Design the platter of a belt-driven record turntable: it carries a 30 cm record on a 295 mm mat and evens out the speed by its inertia, at 33 to 78 rpm.

Heights are below its top face, on the axis. The spindle offers a 1:10 taper, 8.55 mm across at the top and 10 mm at 14.5 mm down; the platter sits there by its own weight. The belt is flat, 5 mm wide, runs on a 200 mm circle and is centred at 10.5 mm. The motor pulley stands 117 mm from the axis and reaches up to 5 mm. Once the platter is on, someone must be able to pull the belt over that pulley from above.

Fixed parts below begin at 17.5 mm. The arm's base leaves a radius of 160 mm. We build 20,000 a year.

Inertia wants mass far out, and the belt wants a true drum. A die-casting in A380 aluminium gives both in one piece, with its running faces turned afterwards.

The plate is 300 mm across and 3 mm thick, with a rim 14.5 mm deep. The drum hangs below it at 200 mm diameter and 15.5 mm depth, so the belt has at least 2.5 mm of drum beyond each edge and the fixed parts stay 2 mm clear. Top and rim are turned first; then, seated on them, drum and taper are cut together, which keeps the belt's circle concentric with the spindle.

Walls of about 2.5 to 4 mm cast evenly. Six ribs, 6 mm deep, stiffen the plate between hub and drum. The plate passes 2 mm above the pulley. A 30 mm window at 120 mm radius gives a finger access to it, and a second one opposite keeps the balance. The whole weighs about 0.75 kg.

The part in CadQuery (millimetres):

```python
"""Platter. Its origin is the middle of its top."""

import cadquery as cq

PLATTER_D = 300
RIM_H = 14.5
RIM_WALL = 3.5
PLATTER_DECK = 3
DRUM_D, DRUM_H, HUB_D, WINDOW_D, WINDOW_R, RIBS = 200, 15.5, 16, 30, 120, 6
TAPER = (8.55, 10)
MOTOR_WAY = 135

r, drum, deck = PLATTER_D / 2, DRUM_D / 2, -PLATTER_DECK
platter = (
    cq.Workplane("XZ")
    .polyline([
        (TAPER[0] / 2, 0), (r - 0.8, 0), (r, -0.8), (r, 0.4 - RIM_H), (r - 0.4, -RIM_H),
        (r - RIM_WALL + 0.6, -RIM_H), (r - RIM_WALL, deck - 1), (r - RIM_WALL - 1, deck),
        (drum + 1.5, deck), (drum, deck - 1.5), (drum, -DRUM_H), (drum - 2.6, -DRUM_H),
        (drum - 3.2, deck - 1), (drum - 4.2, deck),
        (HUB_D / 2 + 1.6, deck), (HUB_D / 2 + 0.6, deck - 1), (HUB_D / 2, -RIM_H), (TAPER[1] / 2, -RIM_H),
    ])
    .close()
    .revolve(360, (0, 0, 0), (0, 1, 0))
)

for wide, high, taper in ((3, 6, 3), (4.6, 0.9, 45)):  # ribs and their roots
    ribs = (
        cq.Workplane("XY", origin=(0, 0, deck))
        .polarArray((drum + HUB_D / 2) / 2 - 1.5, 30, 360, RIBS)
        .rect(drum - HUB_D / 2, wide)
        .extrude(-high, taper=taper)
    )
    platter = platter.union(ribs)

windows = (
    cq.Workplane("XY", origin=(0, 0, deck))
    .polarArray(WINDOW_R, MOTOR_WAY, 360, 2)
    .circle(WINDOW_D / 2)
    .extrude(PLATTER_DECK, taper=5)
)

result = platter.cut(windows)
```
